In the drone's leg retraction, one crank is driven by a servo and a second one only follows. This part ties the two together and is also the joint for two links that push the leg down.

From the mechanism's mid-plane, outward on both sides: a link, 3 mm thick with a reamed 7 mm eye, in the space from 17.5 to 20.8 mm; then a crank, 4 mm thick with a reamed 6 mm hole, its inner face at 20.8 mm. The links must swing freely, while the cranks must not turn or rock on it. A hard landing puts 620 N through each link. Grit gets in and nobody will grease it. 8,000 a year.

One turned piece keeps both cranks in line, which separate bolts would not. I use stainless 303: it machines freely and doesn't rust when it is left dry.

The middle is bright bar at its full 8 mm, up to 17.5 mm each side, and its shoulders keep the links outboard. Next comes a journal of 6.94 mm, 3.3 mm long, so a 3 mm link has 0.3 mm of end play. At 620 N the bearing pressure is about 30 MPa.

Spigots of 5.97 mm then enter the cranks' reamed holes and take the shear. Each is 0.2 mm shorter than the crank's thickness, so an M3 screw in its end, with a washer 9 mm wide and 0.8 mm thick under its head, pulls the crank hard against the shoulder. The washer can't be left out: a button head is only 5.7 mm wide and would drop into the 6 mm hole, clamping nothing. Bending there is 620 N × 2 mm = 1.2 N m, about 63 MPa with the tapped hole allowed for.

CAD program (CadQuery, mm):

```python
"""Knee pin."""

import math
import cadquery as cq

PITCH = {2: 0.4, 2.5: 0.45, 3: 0.5, 4: 0.7, 5: 0.8}
PIN_D = 7
LEG_LUG_HALF = 17.5
SPIGOT_D = 6
CRANK_T = 4
PIN_L = 3.3
KNEE_D = 8
CRANK_IN = LEG_LUG_HALF + PIN_L


def tan(degrees):
    return math.tan(math.radians(degrees))


def turned(corners):
    """Revolves an outline of (radius, z) about z."""
    return cq.Workplane("XZ").polyline(corners).close().revolve(360, (0, 0), (0, 1))


def tapped(top, size, depth):
    """A hole down from z = top that ends in the drill's point; a thread stands at its major diameter."""
    r = round(size - PITCH[size], 2) / 2
    drill_depth = depth + 3 * PITCH[size]
    return turned([
        (0, top),
        (size / 2, top),
        (size / 2, top - depth),
        (r, top - depth),
        (r, top - drill_depth),
        (0, top - drill_depth - r / tan(59)),
    ])


def spigot(d, shoulder, plate):
    """The (radius, z) of a spigot from its shoulder on: a close fit in a reamed hole, and a little short of the plate, so that its screw clamps."""
    r, end = d / 2 - 0.015, shoulder + plate - 0.2
    return [(r, shoulder), (r, end - 0.3), (r - 0.3, end)]


JOURNAL_R = PIN_D / 2 - 0.03
KNEE_HALF = [(KNEE_D / 2, LEG_LUG_HALF), (JOURNAL_R, LEG_LUG_HALF), (JOURNAL_R, CRANK_IN), *spigot(SPIGOT_D, CRANK_IN, CRANK_T)]
KNEE_END = KNEE_HALF[-1][1]

half = [*KNEE_HALF, (0, KNEE_END)]
hole = tapped(KNEE_END, 3, 8.5)
pin = turned(half + [(r, -z) for r, z in reversed(half)]).cut(hole).cut(hole.mirror("XY"))

result = pin
```
